Body of a small indoor drone that crashes daily. Datum: centre of the underside, z up, x toward the tail.
- Four motors at (±26.5, ±26.5), faces at z 6: three M1.4 screws on a 6.6 mm circle, a 2.6 mm clip in the middle, 0.5 N thrust each.
- 40 mm propellers, tips at z 14.5 to 15.5, guarded against walls.
- Control board, 29 mm square, turned 45°, on four rubber rings (bore 2.8, outside 4.6), 18 mm from the centre toward nose, tail and sides, standing at z 10.8.
- Canopy feet stop at z 14.7 over the rings. Each presses with 7.5 N and has a 1.4 mm tapping screw reaching 4.5 mm lower.
- Cell under the board, lengthwise: 70 x 14.5 to 15.5 x 6.5 mm, swelling to 7; 14 g, held at 5 g, slid in by hand.
- Two 1.6 mm battery leads leave at the tail and get pulled.
- Plan within 110 mm square.
- 2,000 a year, plus cheap spares.

Daily crashes and cheap spares call for one tough piece, so it is injection moulded in polypropylene. The mould opens up and down without slides, so the duct and cradle walls have about 1° of draft.

- **Ducts:** 0.9 mm walls with a 42.6 mm bore, 1.3 mm clear of the tips. Flared lips reach z 16, above the tips, except on the quarter facing the board, and give a plan of 98.8 mm.
- **Motor seats:** each hangs on four struts tapering from 2.2 to 1.7 mm. Thrust bends them with at most 0.125 N x 16.4 mm / 0.48 mm³ = 4.3 MPa.
- **Posts:** a shoulder carries each rubber ring. A 2.8 mm pin centres it and stops the canopy's foot, and a 1.1 mm pilot hole takes the screw.
- **Cradle:** the 1 mm side walls bow in to about 14 mm apart and grip the cell as leaf springs. The posts leave 7.3 mm of height, and ramps lead the cell under them.
- **Tail:** the battery leads press into 1.4 mm slots under the bridge, which take light pulls.

CAD program (FreeCAD, mm):

```python
"""Frame."""

from math import cos, radians, sin, sqrt, tan

import FreeCAD as App
import Part
from FreeCAD import Vector

ARM = 26.5  # rotor axes from the centre, each way
POST_AT = 18  # whoop board pattern, 25.5 square, turned 45 degrees
SEAT_TOP = 6
FOOT_Z = 14.7
DUCT_R, WALL = 21.3, 0.9
DUCT_Z, DUCT_TOP, RIM_LOW = 10.6, 16, 14.7
LIP_R, LIP_T, LIP_Z, FLARE_Z = 22.9, 0.8, 15.7, 13.6
DRAFT = tan(radians(1))
LOW_PAST, LOW_SHORT = 7, 8  # degrees by which the lowered quarter passes a bridge, and stops short of the nose bridge
RAMP_X = (-23.4, -19.5)
STRUT_ROOT, STRUT_D, STRUT_ARC = 2.2, 1.7, [(3.8, 5.35), (13, 7), (DUCT_R, 10.7)]
NUB_D = 1.9  # stands out of the band no further than strips from the mould
EJECTOR_D, EJECTOR_R, EJECTOR_Z = 1.3, 18, 10
PAD_AT, PAD_ARC, PAD_H = 246, 4, 0.3  # small pad under each band, beside the cradle
SEAT_R, SEAT_T, SEAT_REACH, SEAT_BLEND = 4.9, 1.8, 7.5, 6
SEAT_BORE, SEAT_HOLE = 3.2, 1.6
BRIDGE_IN, BRIDGE_OUT, BRIDGE_TOP = 25.4, 27.1, 13
BRIDGE_BAY = (4.6, 2.6)  # half axes of the bay outside a bridge
PIP_AT, PIP_D = 24.4, 1  # on the rib, just inside each bridge
NOSE_X, NOSE_W, NOSE_T, NOSE_BAY = -26.5, 3.2, 1.2, 6
NOSE_BOSS_D, NOSE_BOSS_TOP, NOSE_HOLE = 3.6, 16.9, 1.4
RIB_W, RIB_Z = 1.2, 9.7
KEEL_Z = 8.4  # ribs and ties deepen toward their post
POST_D, POST_Z, POST_TOP = 4.2, 8.3, 10.8
PIN_D, PILOT_D, PILOT_DEEP = 2.8, 1.1, 5.1
TIE_REACH, TIE_TOP = 6.5, 12
SIDE_RIB = [(19, KEEL_Z), (22, KEEL_Z), (27.5, RIB_Z), (27.5, 10.9), (26, 10.9), (26, 12.6), (22, 12.6), (21.1, POST_TOP), (19, POST_TOP)]
NOSE_RIB = [(19, KEEL_Z), (21.6, KEEL_Z), (22.8, 11.8), (24, 13.8), (25.5, 14.9), (25.5, 15.9), (23, 15), (21.5, 12.2), (21.1, POST_TOP), (19, POST_TOP)]
SKID_X, SKID_ANGLE = (12.8, 16.5), 28  # a ramp inside the nose and tail posts leads the cell under them
COMB_Y, COMB_PITCH, COMB_SLOT, COMB_Z = -1.3, 2.2, 1.4, 8.8  # two slots under the tail bridge pinch the battery leads
CELL_W, BAY_W = 15, 16
LEAF_T, LEAF_HALF, LEAF_LAND, LEAF_TOP, LEAF_SQUEEZE = 1, 8.3, 1.5, 7, 0.5
LEAF_Z = 3  # an arch under each leaf frees it from the straps
NOTCH = (8.6, 9.5)  # half widths, below and above, of the opening over each leaf
CRADLE_FLOOR, CRADLE_END, CRADLE_KNEE, CRADLE_TOP = 11.3, 14.1, 3.6, 10.8
STRAP_T, SPINE_W, STRAP_BLEND, LEAD_IN = 1, 3, 1.2, 0.4  # the floor is two straps and a spine
WING_FROM, WING_ARC, WING_CORNER, BEAD_D = 218.5, 17.5, 1.2, 1.6
FORK_AT, FORK_R, FORK_Z = (12.1, 9.2), 0.9, 1.6  # a bead fills the fork between wing and side wall, and runs out below it
WING_BLEND = 2  # into the duct's lower edge, where the board's load enters the cradle
MOTOR_PCD = 6.6
DAMPER_D = 4.6
ORIGIN, X, Y, Z = Vector(0, 0, 0), Vector(1, 0, 0), Vector(0, 1, 0), Vector(0, 0, 1)


def polar(r, angle, z=0):
    return Vector(r * cos(radians(angle)), r * sin(radians(angle)), z)


def inward(sx, sy):
    """The direction from a rotor toward the centre, in degrees."""
    return {(1, 1): 225, (-1, 1): 315, (-1, -1): 45, (1, -1): 135}[sx, sy]


def both_sides(half):
    """The closed outline whose right half is given."""
    return [*half, *[(-x, z) for x, z in reversed(half)]]


def face(points, radii=None):
    """The flat face with these corners; radii gives the rounding of a corner by its index."""
    radii = radii or {}
    corners = []
    for i, p in enumerate(points):
        if i in radii:
            a = (points[i - 1] - p).normalize()
            b = (points[(i + 1) % len(points)] - p).normalize()
            half = a.getAngle(b) / 2
            reach = radii[i] / tan(half)
            middle = p + (a + b).normalize() * (radii[i] / sin(half) - radii[i])
            corners.append((p + a * reach, middle, p + b * reach))
        else:
            corners.append((p, None, p))
    edges = []
    for i, (first, middle, last) in enumerate(corners):
        edges.append(Part.LineSegment(corners[i - 1][2], first).toShape())
        if middle is not None:
            edges.append(Part.Arc(first, middle, last).toShape())
    return Part.Face(Part.Wire(edges))


def slab(points, depth, radii=None):
    """An (x, z) profile, extruded so far to both sides of the XZ plane."""
    return face([Vector(x, -depth, z) for x, z in points], radii).extrude(Vector(0, 2 * depth, 0))


def ring(points, angle, arc):
    """An (r, z) profile, revolved about the z axis from that angle."""
    return face([polar(r, angle, z) for r, z in points]).revolve(ORIGIN, Z, arc)


def tangent_arc(start, end, tangent):
    """The arc that leaves its start along the tangent."""
    chord = end - start
    middle = Vector(tangent).normalize() + Vector(chord).normalize()
    return Part.Arc(start, start + middle * (chord.dot(chord) / 2 / middle.dot(chord)), end).toShape()


def duct(nose):
    """A duct on the right side about its own axis, with its struts, motor seat and cradle wing. The board lies toward -x, -y."""
    low_from, low_to = 180 - LOW_PAST, 270 + (-LOW_SHORT if nose else LOW_PAST)
    outer, lean = DUCT_R + WALL, DRAFT * (FLARE_Z - DUCT_Z)

    # band with its flared lip
    flare_in, flare_out = polar(DUCT_R + lean, low_to, FLARE_Z), polar(outer + lean, low_to, FLARE_Z)
    lip = polar(LIP_R, low_to, LIP_Z)
    top_out, top_in = polar(LIP_R - 0.3, low_to, DUCT_TOP), polar(LIP_R - LIP_T, low_to, DUCT_TOP)
    bulge = (0.31 - sqrt(0.31 ** 2 - 2 * 0.15 ** 2)) * sin(radians(45))
    rise = polar(DRAFT, low_to, 1)
    band = Part.Wire([
        *Part.makePolygon([flare_in, polar(DUCT_R, low_to, DUCT_Z), polar(outer, low_to, DUCT_Z), flare_out]).Edges,
        tangent_arc(flare_out, lip, rise),
        Part.Arc(lip, polar(LIP_R - 0.15 + bulge, low_to, LIP_Z + 0.15 + bulge), top_out).toShape(),
        Part.LineSegment(top_out, top_in).toShape(),
        tangent_arc(flare_in, top_in, rise),
    ])
    part = Part.Face(band).revolve(ORIGIN, Z, 360 - (low_to - low_from))

    # the lowered quarter beside the board
    top = LIP_Z + 0.1 if nose else RIM_LOW
    quarter = [(DUCT_R, DUCT_Z), (outer + 0.1, DUCT_Z), (outer + 0.1 - DRAFT * (top - DUCT_Z), top), (DUCT_R + 1.5 * DRAFT * (top - DUCT_Z), top)]
    part = part.fuse(ring(quarter, low_from, low_to - low_from)).removeSplitter()
    if nose:
        start, end = (-x - ARM for x in RAMP_X)
        # its rim climbs to the nose bridge
        climb = [(start - 0.2, LIP_Z + 0.2), (-LIP_R, LIP_Z + 0.2), (-LIP_R, RIM_LOW), (end, RIM_LOW)]
        part = part.cut(face([Vector(x, 0, z) for x, z in climb]).extrude(Vector(0, -LIP_R, 0)))
        rim = [(DUCT_R - 2, RIM_LOW), (DUCT_R + 2, RIM_LOW), (DUCT_R + 2, RIM_LOW + 2), (DUCT_R - 2, RIM_LOW + 2)]
        part = part.cut(ring(rim, low_from, 2 * LOW_PAST)).removeSplitter()

    seat_z, arm_w = SEAT_TOP - SEAT_T, STRUT_ROOT + 0.1
    seat = Part.makeCylinder(SEAT_R, SEAT_T, Vector(0, 0, seat_z)).multiFuse([
        Part.makeBox(2 * SEAT_REACH, arm_w, SEAT_T, Vector(-SEAT_REACH, -arm_w / 2, seat_z)),
        Part.makeBox(arm_w, 2 * SEAT_REACH, SEAT_T, Vector(-arm_w / 2, -SEAT_REACH, seat_z)),
    ]).removeSplitter()
    seat = seat.makeFillet(SEAT_BLEND / 2, [
        e for e in seat.Edges
        if abs(e.BoundBox.ZLength - SEAT_T) < 0.01
        and abs(Vector(e.CenterOfMass.x, e.CenterOfMass.y, 0).Length - SEAT_R) < 0.01
        and min(abs(e.CenterOfMass.x), abs(e.CenterOfMass.y)) > 0.1
    ])

    path = Part.Arc(*[Vector(x, 0, z) for x, z in STRUT_ARC]).toShape()
    sections = []
    for t in (0, 0.25, 0.5, 0.75, 1):
        u = path.FirstParameter + t * (path.LastParameter - path.FirstParameter)
        circle = Part.Circle(path.valueAt(u), path.tangentAt(u), (STRUT_ROOT + t * (STRUT_D - STRUT_ROOT)) / 2)
        sections.append(Part.Wire(circle.toShape()))
    nub_at = Vector(DUCT_R + 0.17, 0, STRUT_ARC[-1][1] + 0.1)
    strut = Part.makeLoft(sections, True, False, False, 8).multiFuse([
        Part.makeSphere(NUB_D / 2, nub_at).rotated(nub_at, Z, 180),  # its end shows as a nub on the band
        Part.makeCylinder(EJECTOR_D / 2, 0.9, Vector(EJECTOR_R, 0, EJECTOR_Z - 0.9)),
    ])
    part = part.fuse(seat)
    part = part.multiFuse([strut.rotated(ORIGIN, Z, angle) for angle in (0, 90, 180, 270)])

    pad = [(DUCT_R + 0.1, DUCT_Z - PAD_H), (outer, DUCT_Z - PAD_H), (outer, DUCT_Z), (DUCT_R + 0.1, DUCT_Z)]
    part = part.fuse(ring(pad, PAD_AT - PAD_ARC / 2, PAD_ARC)).removeSplitter()

    part = part.cut(Part.makeCylinder(SEAT_R, 1, Vector(0, 0, SEAT_TOP)))
    part = part.cut(Part.makeCylinder(SEAT_BORE / 2, 2 * SEAT_T, Vector(0, 0, SEAT_TOP - 2 * SEAT_T)))
    for i in range(3):
        at = polar(MOTOR_PCD / 2, inward(1, 1) + 60 + 120 * i, SEAT_TOP - 2 * SEAT_T)
        part = part.cut(Part.makeCylinder(SEAT_HOLE / 2, 2 * SEAT_T, at))

    # down to the cradle
    thin, half = DRAFT * (DUCT_Z - CRADLE_KNEE), DUCT_R * sin(radians(WING_ARC / 2))
    middle = WING_FROM + WING_ARC / 2
    wing = ring([(DUCT_R + thin, CRADLE_KNEE), (outer + 0.1 - thin, CRADLE_KNEE), (outer + 0.1, DUCT_Z), (DUCT_R, DUCT_Z)], WING_FROM - 5, WING_ARC + 10)
    side = [(half - thin, CRADLE_KNEE), (half + thin / 2, DUCT_Z + 0.1), (2 * half, DUCT_Z + 0.1), (2 * half, RIM_LOW)]
    outline = face([polar(x, middle + 90, z) for x, z in both_sides(side)], {1: WING_BLEND, 6: WING_BLEND, 7: WING_CORNER})
    part = part.fuse(wing.common(outline.extrude(polar(LIP_R, middle)))).removeSplitter()
    bead = Part.makeCone(BEAD_D / 2 - 0.2, BEAD_D / 2 - 0.1, CRADLE_TOP - CRADLE_KNEE - 0.3, polar(DUCT_R + 0.2, middle, CRADLE_KNEE + 0.3))
    return part.fuse(bead).removeSplitter()


def bridge():
    """The tie between two ducts, on the +x side."""
    height = BRIDGE_TOP - DUCT_Z
    part = Part.makeBox(BRIDGE_OUT - BRIDGE_IN + BRIDGE_BAY[1] - 0.6, 10, height, Vector(BRIDGE_IN, -5, DUCT_Z))
    centre = Vector(BRIDGE_OUT + BRIDGE_BAY[1], 0, DUCT_Z)
    bay = Part.Ellipse(centre + Y * BRIDGE_BAY[0], centre - X * BRIDGE_BAY[1], centre)
    part = part.cut(Part.Face(Part.Wire(bay.toShape())).extrude(Vector(0, 0, height)))
    for y in (ARM, -ARM):
        part = part.cut(Part.makeCylinder(DUCT_R + WALL / 2, height, Vector(ARM, y, DUCT_Z)))
    return part.fuse(Part.makeCylinder(PIP_D / 2, 0.6, Vector(PIP_AT, 0, BRIDGE_TOP - 0.6)))


def comb():
    """Three teeth under the tail bridge. The battery leads are pressed up between them, so that a light pull on the plug doesn't reach the solder."""
    profile = [(BRIDGE_IN + 0.05, DUCT_Z + 0.1), (BRIDGE_IN + 0.3, COMB_Z), (BRIDGE_OUT - 0.5, COMB_Z), (BRIDGE_OUT - 0.05, DUCT_Z + 0.1)]
    tooth = slab(profile, (COMB_PITCH - COMB_SLOT) / 2)
    tooth = tooth.makeChamfer(0.2, [e for e in tooth.Edges if e.BoundBox.ZMax < COMB_Z + 0.01 and e.BoundBox.XLength > 0.5])
    return [tooth.translated(Vector(0, COMB_Y - COMB_PITCH / 2 + i * COMB_PITCH, 0)) for i in (-1, 0, 1)]


def skid():
    """The ramp inside a post on the +x side."""
    tip, root = SKID_X
    return slab([(root, POST_Z), (root, POST_TOP), (tip, POST_TOP), (tip, POST_Z + (root - tip) * tan(radians(SKID_ANGLE)))], WALL / 2)


def post(rib):
    """A board post on the +x side, with its ties to both ducts and its rib to the bridge."""
    # the rib's draft
    lean = DRAFT * (DUCT_TOP - POST_Z)
    draft = both_sides([(RIB_W / 2 - lean / 2, POST_Z), (RIB_W / 2 + lean / 2, DUCT_TOP)])
    part = slab(rib, RIB_W).common(face([Vector(POST_AT, y, z) for y, z in draft]).extrude(Vector(ARM, 0, 0)))

    half = [(TIE_REACH / 2, KEEL_Z), (TIE_REACH, RIB_Z), (TIE_REACH, TIE_TOP), (TIE_REACH - 1.5, TIE_TOP), (DAMPER_D / 2 + 0.3, POST_TOP)]
    ties = face([Vector(POST_AT - RIB_W / 2, y, z) for y, z in both_sides(half)]).extrude(Vector(RIB_W, 0, 0))
    part = part.fuse(ties)
    part = part.fuse(Part.makeCone(POST_D / 2 - 0.3, POST_D / 2, POST_TOP - POST_Z, Vector(POST_AT, 0, POST_Z))).removeSplitter()

    pin = Part.makeCone(PIN_D / 2 + 0.04, PIN_D / 2, FOOT_Z - POST_TOP, Vector(POST_AT, 0, POST_TOP))
    pin = pin.makeChamfer(0.2, [e for e in pin.Edges if e.BoundBox.ZMin > FOOT_Z - 0.1])
    part = part.fuse(pin).removeSplitter()
    pilot = Part.makeCone(PILOT_D / 2 - 0.03, PILOT_D / 2 + 0.03, PILOT_DEEP, Vector(POST_AT, 0, FOOT_Z - PILOT_DEEP))
    return part.cut(pilot)


def side_wall(out):
    """In plan, the line that lies so far outside the inner face of the cradle's right wall."""
    half = [(LEAF_LAND, CELL_W / 2 - LEAF_SQUEEZE + out), (LEAF_HALF, BAY_W / 2 + out), (CRADLE_END + 1, BAY_W / 2 + out)]
    return [*((-x, y) for x, y in reversed(half)), *half]


def cradle():
    lean = DRAFT * CRADLE_TOP
    plan = [*side_wall(0), *reversed(side_wall(LEAF_T))]
    wall = face([Vector(x, y, 0) for x, y in plan]).extrude(Vector(0, lean, CRADLE_TOP))
    half = [(CRADLE_FLOOR, 0), (CRADLE_END - 0.1, CRADLE_KNEE), (CRADLE_END, CRADLE_TOP), (NOTCH[1], CRADLE_TOP), (NOTCH[0], LEAF_TOP)]
    wall = wall.common(slab(both_sides(half), BAY_W))
    arch = [(-LEAF_HALF, 0), (LEAF_HALF, 0), (LEAF_HALF, LEAF_Z), (-LEAF_HALF, LEAF_Z)]
    wall = wall.cut(slab(arch, BAY_W, {2: STRAP_BLEND, 3: STRAP_BLEND}))

    half = [(CRADLE_FLOOR, 0), (CRADLE_FLOOR, STRAP_T - LEAD_IN), (CRADLE_FLOOR - 2 * LEAD_IN, STRAP_T)]
    part = slab(both_sides(half), BAY_W)
    plan = [*[(x, -y) for x, y in side_wall(LEAF_T / 2)], *reversed(side_wall(LEAF_T / 2))]
    part = part.common(face([Vector(x, y, 0) for x, y in plan]).extrude(Vector(0, 0, STRAP_T)))
    near, far = SPINE_W / 2, SPINE_W / 2 + BAY_W / 2
    corners = [Vector(-LEAF_HALF, near, 0), Vector(LEAF_HALF, near, 0), Vector(LEAF_HALF, far, 0), Vector(-LEAF_HALF, far, 0)]
    window = face(corners, {0: STRAP_BLEND, 1: STRAP_BLEND}).extrude(Vector(0, 0, STRAP_T))
    part = part.cut(window).cut(window.mirror(ORIGIN, Y))
    part = part.multiFuse([wall, wall.mirror(ORIGIN, Y)]).removeSplitter()

    knee = CRADLE_KNEE + 0.2
    for x in (-FORK_AT[0], FORK_AT[0]):
        for y in (-FORK_AT[1], FORK_AT[1]):
            part = part.fuse(Part.makeCone(FORK_R, FORK_R + lean / 2, CRADLE_TOP - knee, Vector(x, y, knee)))
            part = part.fuse(Part.makeCone(0.3, FORK_R, knee - FORK_Z, Vector(x, y, FORK_Z)))
    return part.removeSplitter()


rear, front = duct(False), duct(True).mirror(ORIGIN, X)
tie, side_post, nose_post, ramp, teeth, tray = bridge(), post(SIDE_RIB), post(NOSE_RIB), skid(), comb(), cradle()

frame = rear.translated(Vector(ARM, ARM, 0)).multiFuse([
    front.translated(Vector(-ARM, ARM, 0)),
    rear.mirror(ORIGIN, Y).translated(Vector(ARM, -ARM, 0)),
    front.mirror(ORIGIN, Y).translated(Vector(-ARM, -ARM, 0)),
])
for part in (tie, side_post):
    frame = frame.multiFuse([part.rotated(ORIGIN, Z, angle) for angle in (-90, 0, 90)]).removeSplitter()

# nose bridge
nose_z = DUCT_TOP - NOSE_T
nose_bridge = Part.makeBox(NOSE_W + 2.4, 10, NOSE_T, Vector(NOSE_X - (NOSE_W + 2.4) / 2, -5, nose_z))
for side in (-1, 1):
    bay_x = NOSE_X + side * (NOSE_W + 2 * NOSE_BAY - 0.8) / 2
    nose_bridge = nose_bridge.cut(Part.makeCylinder(NOSE_BAY, NOSE_T, Vector(bay_x, 0, nose_z)))
    nose_bridge = nose_bridge.cut(Part.makeCylinder(DUCT_R + WALL + 0.1, NOSE_T, Vector(-ARM, side * ARM, nose_z)))
frame = frame.fuse(nose_bridge).removeSplitter()
frame = frame.fuse(nose_post.rotated(ORIGIN, Z, 180)).removeSplitter()
frame = frame.fuse(Part.makeCylinder(NOSE_BOSS_D / 2, 2.4, Vector(NOSE_X, 0, NOSE_BOSS_TOP - 2.4))).removeSplitter()
frame = frame.fuse(Part.makeCylinder(RIB_W / 2, 2.6, Vector(NOSE_X - NOSE_BOSS_D / 2 + 0.3, 0, DUCT_TOP - 0.2 - 2.6))).removeSplitter()
frame = frame.cut(Part.makeCylinder(NOSE_HOLE / 2, 4, Vector(NOSE_X, 0, NOSE_BOSS_TOP - 4)))
frame = frame.cut(Part.makeCone(NOSE_HOLE / 2, NOSE_HOLE / 2 + 0.3, 0.3, Vector(NOSE_X, 0, NOSE_BOSS_TOP - 0.3)))

frame = frame.multiFuse([ramp, ramp.rotated(ORIGIN, Z, 180)]).removeSplitter()
frame = frame.multiFuse([*teeth, tray]).removeSplitter()

result = frame
Part.show(result)
```
